Each motor of a small quadcopter is held to a printed plastic floor by four M3 screws. Plastic creeps under a screw's pull, so this part must carry that pull to the motor. Heights are measured from the motor's seat.

- Floor: PETG, 4 mm thick, within 0.1 mm, with a 5 mm hole; below it a 7.4 mm counterbore gives access.
- The floor must still be gripped, without rattle.
- Screw: ISO 7380 M3 x 8, head 5.7 mm across, pulling up to 1,000 N.
- Motor: threads 3.5 mm deep from the seat; live coils begin 4 mm above it. The screw's tip must never reach them, however hard it is tightened.
- Light weight counts, as there are sixteen on each aircraft.
- 3,200 a year.

Length decides this part. A 3.8 mm shank in a 4 mm floor nips the plastic by 0.2 mm, and still by 0.05 mm where the floor prints thin and the shank is long; then it stops on the motor, metal to metal. With the 1 mm flange, 4.8 mm of the screw is used up, so its tip ends 3.2 mm above the seat, 0.8 mm short of the coils.

The 6.2 mm flange enters the 7.4 mm counterbore and spreads the nip round the hole. The shank is 4.8 mm, the bore 3.2 mm. After a 0.2 mm lead-in chamfer the end face has 7.2 mm², so 1,000 N gives 140 MPa, about half the yield of 6061-T6, at a third of steel's weight.

The flange is kept narrow so that the shank seats firmly. A nip of 0.2 mm is 5% of the floor's thickness, at which PETG yields, at about 50 MPa. Over the 18.8 mm² that a 7 mm flange has outside the 5 mm hole, that would take 940 N, so of a 1,000 N pull only some 60 N would reach the motor through the metal, and the rest would hang on plastic that creeps. At 6.2 mm, the flange's 10.6 mm² takes about 530 N, which leaves 470 N to seat the shank, a pull that stays however far the plastic creeps, and the 5.7 mm head still lies wholly on the flange.

It is turned from bar, with both seating faces cut in one chucking, which keeps them parallel and the length within 0.05 mm.

The model, in FreeCAD:

```python
"""Motor bush. Carries a motor screw's force past the printed floor, and keeps its tip off the coils; the shank stands on the flange at z = 0."""

import FreeCAD as App
import Part
from FreeCAD import Vector

POD_FLOOR = 4
BUSH_BORE, BUSH_D, BUSH_FLANGE_D, BUSH_FLANGE = 3.2, 4.8, 6.2, 1  # round each motor screw; a wider flange would leave too much of its pull in the plastic
BUSH_NIP, BUSH_LEAD_IN = 0.2, 0.2  # the pod's floor is squeezed by the nip, then the bush seats on the motor and takes the rest of the screw's force

length = POD_FLOOR - BUSH_NIP
flange = Part.makeCylinder(BUSH_FLANGE_D / 2, BUSH_FLANGE, Vector(0, 0, -BUSH_FLANGE))
shank = Part.makeCylinder(BUSH_D / 2, length)
top_edges = [e for e in shank.Edges if abs(e.CenterOfMass.z - length) < 1e-3]
shank = shank.makeChamfer(BUSH_LEAD_IN, top_edges)
bore = Part.makeCylinder(BUSH_BORE / 2, BUSH_FLANGE + length + 2, Vector(0, 0, -BUSH_FLANGE - 1))
bush = flange.fuse(shank).removeSplitter().cut(bore)

result = bush
Part.show(result)
```
